The lid of a table robot's drive module (50,000 a year) carries a paper cup, 39.2 mm in inside radius at z27 and 0.12 wider per mm down, or a 30 g can. In mm from the table under the centre, y to the nose, x right, it stands on posts, 4.1 mm at the foot and drafted to 3.9 in the front sockets and 4.0 in the rear, bored for 2×8 screws at radius 35.5: 36° right and 48° left of the nose (tops z16), and 20° each side of the tail (z10.8). It bears upright 2 mm shafts at (0,−30) and (−7.5,−25) up to z26, takes a gear case at z14.6 by (8.6,−25) and (±14.2,−4), and holds down the axle (top z7, x±15.5, y−30), motor (z25.4, y−19 to 6), nose rocker's trunnions (z5.5, x1.9, y22–32), limiting its 3° tilt at roller top z9, x−23.5 and beam top z7.5, x21, the switch (z15.9, x−34 to −29, y0) and contact clips (z13.6, x±25, y15.9 right and 12.9 left). It also walls off the rear above the 12 mm wheels on the axle (from x±16.4 out to 22.7 at most), clear of their treads, and screens the solder tags beside the clips (x±24, up to z19).

Nearly everything this lid does is to reach down and hold something, so it is one ABS moulding: a 1.4 mm disc with sleeves, blades and ribs that all draw downward.

- The rim follows the cup's taper, so the cup seats without a fastener. A small flat keeps the gate's mark off it.
- Four 6.2 mm sleeves socket 1 mm over the posts. The rear pair has only about 0.15 mm of play and places the gears over the axle; the front pair has about 0.5, so the four do not fight.
- The screw wells open straight up. The rear ones run through two oval bosses on top.
- Blades end in narrow pads on the axle at z 7, and two feet press on the trunnions.
- The shafts stand in blind holes, 2.2 and 2.1 mm wide, in bosses under the disc.
- A bulkhead stops the roller 1.3 mm above its level place, and a short blade stops the beam's other end.

The model, in build123d:

```python
"""Top plate."""

import math
from functools import cache
from build123d import *

WALL = 1.4
RIB = 1.2
DRAFT = 1
CORE_DRAFT = 0.5
SHAFT_D = 2
BEARING_D = 2.2
SLIP_D = 2.1
END_PLAY = 0.2
LEAD_IN = 0.3
FIT = 0.1
ROOM = 0.5
SCREW_L = 8
PILOT_MOUTH = 1.65
CLEAR_D = 2.3
WELL_D = 4.2
BOSS_D = 4.4
WELL_FLOOR = 1.6
CHASSIS_D = 81
KERB = 7.5
SLOT_X0 = 16.2
SLOT_X1 = 23.2
SLOT_END = -23
PILLAR_R, POST_D, SLEEVE_D, SPIGOT = 35.5, 4.1, 6.2, 1
FRONT_PILLAR_ANGLES = (36, -48)
FRONT_SLEEVE_Z = 15
REAR_PILLAR_ANGLE = 20
REAR_SLEEVE_Z = 9.8
SOCKET_PLAY = (0.35, 0.1)  # front, rear: the rear pair sets the gears' mesh
TOP, TOP_RIM_Z, RIM_LAND, GATE_FLAT = 27, 22.3, 1.2, 0.3
CEILING = TOP - WALL
RING_R, RING_HOLE_D, RING_PLACES = 35.3, 1.6, 20
SOCKET_R, SOCKET_D, SOCKET_HOLE_D, SOCKET_H = 34, 7, 3.8, 4.7
OVAL_ARC, OVAL_W, OVAL_H = 7, 6.5, 5.5
BLADE_T, BLADE_REAR, BLADE_FRONT, WEB_AT = 1.5, 2.6, 3, 0.9
GUARD_R, GUARD_ARCH_R = 38.4, 8.2  # in plan, and about the axle
PAD_L, PAD_T = 1.9, 1.1  # the pads that close the shafts' notches
MOTOR_RIB_W, MOTOR_RIBS_AT = 10, (4, 20)
JOURNAL_Z, JOURNAL_END = 24.1, 26.2  # mouth and floor of the blind bearings
WHEEL_D, AXLE_Y = 12, -30
AXLE_Z = WHEEL_D / 2
NOSE_Y = 26.3
ROCK = 3
ROLLER_X, GUIDE_X, GUIDE_Y = -23.7, 26, 22.8  # the rocker's left roller, and its right one
ROLLER_D = 9
ROLLER_TREAD = 0.8
GUIDE_TYRE_W = 1.6
BEAM_Z1 = 7.5
ROCKER_Y0 = 23.6
ROCKER_Y1 = 30
TRUNNION_L = 1.8
NOSE_Z = ROLLER_D / 2
ROCKER_X = (ROLLER_X + (END_PLAY + ROLLER_TREAD) / 2 + GUIDE_X + END_PLAY + GUIDE_TYRE_W / 2) / 2
MODULE = 0.5
WORM_PITCH_D = 5
WORM_WHEEL_TEETH = 20
IDLER_TEETH = 12
SPUR_TEETH = 24
IDLER_X = -(WORM_PITCH_D + MODULE * WORM_WHEEL_TEETH) / 2
IDLER_BEARING = math.degrees(math.acos(IDLER_X / (MODULE * (IDLER_TEETH + SPUR_TEETH) / 2)))  # as seen from the crown shaft
IDLER_Y = AXLE_Y + IDLER_X * math.tan(math.radians(IDLER_BEARING))
MOTOR_H = 15
MOTOR_Y = -19
MOTOR_Z = 17.9
SHELF_Z = 13.4
SHELF_TOP = SHELF_Z + RIB
CASE_SCREWS = ((8.6, -25), (14.2, -4), (-14.2, -4))
CELL_Y = 14.4
POCKET_L = 48.2
CONTACT_T = 0.3
CONTACT_W = 6
CONTACT_SEAT = 13
CONTACT_X = POCKET_L / 2
SHROUD_X, SHROUD_Y0, SHROUD_Y1 = 25.6, 10.4, 21.2  # walls that shield the tags from the open side
SWITCH_X, SWITCH_Y, SWITCH_Z = -34, 0, 13
SWITCH_H = 5.7
SWITCH_DEPTH = 5
PANEL_NOTCH_W = 7.6
PANEL_NOTCH_H = 4
LEDGE_W = 1
BOARD = 0.35
RIM_D, RIM_Z, BEAD_D = 86, 20, 3
CUP_END_D = 68.6
CUP_TOP = 71
MOUTH_R = RIM_D / 2 - BEAD_D
CUP_SLOPE = (MOUTH_R + BOARD - CUP_END_D / 2) / (CUP_TOP - RIM_Z)
SIDES = (1, -1)


def level(z):
    return Plane.XY.offset(z)


def polar(radius, degrees):
    """A place in plan, at an angle from the nose toward +x."""
    return radius * math.sin(math.radians(degrees)), radius * math.cos(math.radians(degrees))


def cup_inside(z):
    """Radius of the cup's inner face at a height."""
    return MOUTH_R - (z - RIM_Z) * CUP_SLOPE


FRONT_PILLARS = [polar(PILLAR_R, angle) for angle in FRONT_PILLAR_ANGLES]
REAR_PILLARS = [polar(PILLAR_R, 180 - side * REAR_PILLAR_ANGLE) for side in SIDES]
PILLARS = ((FRONT_PILLARS, FRONT_SLEEVE_Z), (REAR_PILLARS, REAR_SLEEVE_Z))
CROWN_AT, IDLER_AT = (0, AXLE_Y), (IDLER_X, IDLER_Y)
AXLE_BEARINGS = [(side * (SLOT_X0 - WALL / 2), AXLE_Y) for side in SIDES]


def rocked(x):
    """How far the rocker rises at x before it is stopped."""
    return abs(x - ROCKER_X) * math.sin(math.radians(ROCK))


def patch(z, x0, x1, y0, y1):
    """A level rectangle between two x and two y."""
    with BuildSketch(level(z)) as sketch:
        with Locations(((x0 + x1) / 2, (y0 + y1) / 2)):
            Rectangle(abs(x1 - x0), abs(y1 - y0))
    return sketch.sketch


def discs(z, places, diameter):
    """Level circles at some places."""
    with BuildSketch(level(z)) as sketch:
        with Locations(*places):
            Circle(diameter / 2)
    return sketch.sketch


def section(*corners):
    """The half section of a round piece, as radius and height."""
    with BuildSketch(Plane.XZ) as sketch:
        Polygon(*corners, align=None)
    return sketch.sketch


def ovals(z, width):
    """The two oval bosses, which stand round the rear screws."""
    with BuildSketch(level(z)) as sketch:
        for side in SIDES:
            with BuildLine(mode=Mode.PRIVATE):
                spine = CenterArc((0, 0), RING_R, side * REAR_PILLAR_ANGLE - 90 - OVAL_ARC / 2, OVAL_ARC)
            SlotArc(spine, width)
    return sketch.sketch


def make_wheel_guards():
    """A wall behind each wheel that follows the rim, with an arch about the axle for its lower edge."""
    with BuildPart() as guards:
        with BuildSketch(level(CEILING)):
            Circle(GUARD_R)
            Circle(GUARD_R - WALL, mode=Mode.SUBTRACT)
            with Locations([(side * (SLOT_X0 - WALL + SLOT_X1) / 2, SLOT_END) for side in SIDES]):
                Rectangle(SLOT_X1 - SLOT_X0 + WALL, CHASSIS_D / 2, align=(Align.CENTER, Align.MAX), mode=Mode.INTERSECT)
        extrude(amount=KERB - CEILING, taper=CORE_DRAFT)
        for x, y in AXLE_BEARINGS:  # tied to the blades
            extrude(patch(CEILING, x - RIB / 2, x + RIB / 2, y - BLADE_REAR - WALL, y), KERB - CEILING, taper=CORE_DRAFT)
        with Locations((0, AXLE_Y, AXLE_Z)):
            Cylinder(GUARD_ARCH_R, CHASSIS_D, rotation=(0, 90, 0), mode=Mode.SUBTRACT)
    return guards.part


@cache
def make_top_plate():
    guards = make_wheel_guards()
    with BuildPart() as plate:
        # Disc, with a rim at the cup's own taper: the cup sits on it
        top_r, rim_r = cup_inside(TOP), cup_inside(TOP_RIM_Z + RIM_LAND)
        revolve(section((0, CEILING), (rim_r - WALL - (CEILING - TOP_RIM_Z) * CUP_SLOPE, CEILING), (rim_r - WALL, TOP_RIM_Z),
                        (rim_r, TOP_RIM_Z), (rim_r, TOP_RIM_Z + RIM_LAND), (top_r, TOP), (0, TOP)))
        fillet(plate.edges().group_by(Axis.Z)[-1], LEAD_IN)

        # A flat keeps the gate's mark off the cup
        extrude(patch(TOP_RIM_Z, rim_r - GATE_FLAT, RIM_D, -rim_r, rim_r), TOP - TOP_RIM_Z, taper=-DRAFT, mode=Mode.SUBTRACT)

        # Bosses on top
        extrude(discs(TOP, [polar(SOCKET_R, 0)], SOCKET_D), SOCKET_H, taper=DRAFT)
        extrude(ovals(TOP, OVAL_W), OVAL_H, taper=DRAFT)
        extrude(ovals(TOP + OVAL_H, WELL_D + FIT), -OVAL_H, taper=DRAFT, mode=Mode.SUBTRACT)

        # Sleeves of the pillars
        for places, sleeve_z in PILLARS:
            extrude(discs(CEILING, places, SLEEVE_D), sleeve_z - CEILING, taper=CORE_DRAFT)

        # Blades that close the axle's notches and carry the weight onto it, webbed to the rear sleeves
        for (x, y), (sleeve_x, sleeve_y) in zip(AXLE_BEARINGS, REAR_PILLARS):
            extrude(patch(CEILING, x - BLADE_T / 2, x + BLADE_T / 2, y - BLADE_REAR, y + BLADE_FRONT), KERB + FIT - CEILING, taper=CORE_DRAFT)
            extrude(patch(CEILING, sleeve_x, x, sleeve_y + WEB_AT, sleeve_y + WEB_AT + WALL), REAR_SLEEVE_Z + ROOM - CEILING, taper=CORE_DRAFT)
            extrude(patch(KERB + FIT, x - PAD_T / 2, x + PAD_T / 2, y - PAD_L / 2, y + PAD_L / 2), AXLE_Z + SHAFT_D / 2 - KERB - FIT)
        add(guards)

        # Bearings of crown shaft and idler pin, bosses for the gear case, and ribs that hold the motor down
        extrude(discs(CEILING, [CROWN_AT, IDLER_AT], BOSS_D), JOURNAL_Z - CEILING, taper=DRAFT)
        extrude(discs(CEILING, CASE_SCREWS, BOSS_D), SHELF_TOP - CEILING, taper=CORE_DRAFT)
        for y in (MOTOR_Y + along for along in MOTOR_RIBS_AT):
            extrude(patch(CEILING, -MOTOR_RIB_W / 2, MOTOR_RIB_W / 2, y - RIB / 2, y + RIB / 2), MOTOR_Z + MOTOR_H / 2 - CEILING)

        # Bulkhead between the front sleeves, whose lower edge stops the left roller's rise, and a blade that stops the beam's right end
        (right, _), (left, _) = FRONT_PILLARS
        for x0, x1, bottom in ((left + RIB, right, FRONT_SLEEVE_Z + ROOM), (ROLLER_X, right - POST_D, ROLLER_D + rocked(ROLLER_X + END_PLAY))):
            extrude(patch(CEILING, x0, x1, NOSE_Y - WALL / 2, NOSE_Y + WALL / 2), bottom - CEILING, taper=CORE_DRAFT)
        extrude(patch(CEILING, right - BLADE_T / 2, right + BLADE_T / 2, GUIDE_Y - ROOM, NOSE_Y), BEAM_Z1 + rocked(right + ROOM) - CEILING, taper=CORE_DRAFT)

        # Blade across it, with two feet that carry the nose on the rocker's trunnions
        feet = NOSE_Z + SHAFT_D / 2
        extrude(patch(CEILING, ROCKER_X - BLADE_T / 2, ROCKER_X + BLADE_T / 2, ROCKER_Y0 - TRUNNION_L, ROCKER_Y1 + TRUNNION_L), feet - CEILING, taper=CORE_DRAFT)
        extrude(patch(feet, ROCKER_X - BLADE_T, ROCKER_X + BLADE_T, ROCKER_Y0 - LEAD_IN, ROCKER_Y1 + LEAD_IN), BEAM_Z1 + ROOM - feet, mode=Mode.SUBTRACT)

        # Tab that holds the switch down and closes its panel
        tab = PANEL_NOTCH_W / 2 - END_PLAY
        extrude(patch(CEILING, SWITCH_X - FIT - RIB, SWITCH_X - FIT, SWITCH_Y - tab, SWITCH_Y + tab), SWITCH_Z + PANEL_NOTCH_H / 2 - CEILING, taper=CORE_DRAFT)
        extrude(patch(CEILING, SWITCH_X - LEDGE_W, SWITCH_X + SWITCH_DEPTH - LEDGE_W, SWITCH_Y - RIB / 2, SWITCH_Y + RIB / 2),
                SWITCH_Z + SWITCH_H / 2 - CEILING, taper=CORE_DRAFT)

        # Shrouds beside the contacts' tags, each with a rib that keeps the clip from riding up
        with BuildSketch(level(CEILING)):
            for side in SIDES:
                clip_y = CELL_Y + side * CONTACT_W / 4
                add(patch(0, side * SHROUD_X, side * (SHROUD_X + RIB), SHROUD_Y0, SHROUD_Y1))
                add(patch(0, side * (CONTACT_X + FIT), side * SHROUD_X, clip_y - RIB / 2, clip_y + RIB / 2))
        extrude(amount=CONTACT_SEAT + 2 * CONTACT_T + FIT - CEILING, taper=CORE_DRAFT)

        # Screw wells, the rear ones running on up through their bosses, and the sockets that take the posts
        mouth = TOP + OVAL_H
        for (places, sleeve_z), play in zip(PILLARS, SOCKET_PLAY):
            extrude(discs(mouth, places, WELL_D + FIT), sleeve_z + SPIGOT + WELL_FLOOR - mouth, taper=CORE_DRAFT, mode=Mode.SUBTRACT)
            extrude(discs(sleeve_z, places, POST_D + play), SPIGOT, taper=3, mode=Mode.SUBTRACT)
            extrude(discs(sleeve_z, places, POST_D + play + 2 * LEAD_IN), 2 * LEAD_IN, taper=45, mode=Mode.SUBTRACT)
            extrude(discs(sleeve_z, places, CLEAR_D), SCREW_L, mode=Mode.SUBTRACT)

        # Ring of holes; the bosses and a screw well take four of its places
        step = 360 / RING_PLACES
        ring = [polar(RING_R, k * step) for k in range(1, RING_PLACES)]
        ring = [hole for hole in ring if all(math.dist(hole, well) > SLEEVE_D / 2 for well in FRONT_PILLARS + REAR_PILLARS)]
        extrude(discs(TOP, ring, RING_HOLE_D), -WALL, mode=Mode.SUBTRACT)
        extrude(discs(TOP + SOCKET_H, [polar(SOCKET_R, 0)], SOCKET_HOLE_D), -SOCKET_H - WALL, taper=CORE_DRAFT, mode=Mode.SUBTRACT)
        for place, diameter in ((CROWN_AT, BEARING_D), (IDLER_AT, SLIP_D)):
            extrude(discs(JOURNAL_Z, [place], diameter), JOURNAL_END - JOURNAL_Z, mode=Mode.SUBTRACT)
            extrude(discs(JOURNAL_Z, [place], diameter + 2 * LEAD_IN), LEAD_IN, taper=45, mode=Mode.SUBTRACT)
        extrude(discs(SHELF_TOP, CASE_SCREWS, PILOT_MOUTH), CEILING - SHELF_TOP - 2 * WALL, taper=CORE_DRAFT, mode=Mode.SUBTRACT)
    return plate.part


result = make_top_plate()
```
